A satellite antenna must stand clear of a spray drone's body, on a short mast above an arm. This piece joins mast and arm.

- Arm: thin-walled round tube, 70 mm outside; the piece slides on from its free end and must then stay put
- Mast: 12 mm tube, 140 mm long, upright, its top 180 mm above the arm's axis
- The antenna weighs 30 g. Its lead is 3 mm thick, with a 3.6 mm plug, and runs down inside the mast into the arm through a 6 mm hole on top. One rubber grommet with a 4.5 mm bore lines this hole and the piece's own above it, so that the lead doesn't chafe.
- The mast comes off for transport while the piece stays on the arm
- Engine vibration, spray, washing
- 120 a year

With 30 g to carry, grip matters more than strength. The collar is one piece of 6061-T6, 18 mm thick, milled in outline and bore from one side.

A ring with a 4 mm wall closes round the arm. Below, it ends in an ear with a 2.5 mm slit, which one M4 screw pinches: clear in one half, threaded in the other. A single ring can slide on from the arm's end, so two bolted halves aren't needed.

Above, a 20 mm wide boss rises to 58 mm over the axis. Its socket is 12.1 mm wide and 18 mm deep, with its floor at 40 mm, which puts the top of the 140 mm mast at 180 mm. An M4 grub screw halfway up the socket holds the mast, so it comes off without loosening the collar. A 6 mm hole goes on down through the ring; it takes the grommet, whose 4.5 mm bore lets the plug pass into the arm.

CAD program (CadQuery, mm):

```python
"""Mast collar."""

import cadquery as cq

CLEAR = {3: 3.4, 4: 4.5, 5: 5.5, 6: 6.6}  # clearance holes
SLIP = 0.1  # play of a tube in its socket
INSIDE_R, OUTSIDE_R = 5.5, 3  # corners of the milled clamps
ARM_D = 70
COAX_D = 6
SLIT = 2.5
MAST_D = 12
MAST_FROM = 40
MAST_COLLAR_T, MAST_RING_R, MAST_BOSS, MAST_EAR, MAST_EAR_W, MAST_PINCH = 18, 39, 58, 56, 20, 48
MAST_GRUB = (MAST_FROM + MAST_BOSS) / 2  # height of the grub screw that holds the mast


def cutter(plane, origin, d, depth):
    """A round hole, from the origin along the normal of the plane."""
    return cq.Workplane(plane, origin=origin).circle(d / 2).extrude(depth)


boss_and_ear = (
    cq.Workplane("YZ")
    .center(0, (MAST_BOSS - MAST_EAR) / 2)
    .rect(MAST_EAR_W, MAST_BOSS + MAST_EAR)
    .extrude(MAST_COLLAR_T / 2, both=True)
    .edges("|X")
    .fillet(OUTSIDE_R - 1)
)

# the inside corners lie where the boss and the ear meet the ring
inside_corners = cq.selectors.BoxSelector(
    (-1, -MAST_EAR_W / 2 - 1, -MAST_RING_R - 1),
    (1, MAST_EAR_W / 2 + 1, MAST_RING_R + 1),
)

collar = (
    cq.Workplane("YZ")
    .circle(MAST_RING_R)
    .extrude(MAST_COLLAR_T / 2, both=True)
    .union(boss_and_ear)
    .edges("|X")
    .edges(inside_corners)
    .fillet(INSIDE_R)
    .cut(cq.Workplane("YZ").circle(ARM_D / 2).extrude(MAST_COLLAR_T, both=True))
    .cut(
        cq.Workplane("XY")
        .box(MAST_COLLAR_T, SLIT, MAST_EAR)
        .translate((0, 0, -MAST_EAR / 2))
    )
)

# mast socket and coax
collar = collar.cut(
    cutter("XY", (0, 0, MAST_BOSS), MAST_D + SLIP, MAST_FROM - MAST_BOSS)
).cut(cutter("XY", (0, 0, MAST_BOSS), COAX_D, -MAST_BOSS))

# pinch screw and grub screw
pinch = (0, MAST_EAR_W / 2, -MAST_PINCH)
collar = (
    collar.cut(cutter("XZ", pinch, CLEAR[4], MAST_EAR_W / 2))
    .cut(cutter("XZ", pinch, 4, MAST_EAR_W))
    .cut(cutter("XZ", (0, MAST_EAR_W / 2, MAST_GRUB), 4, MAST_EAR_W / 2))
)

result = collar
```
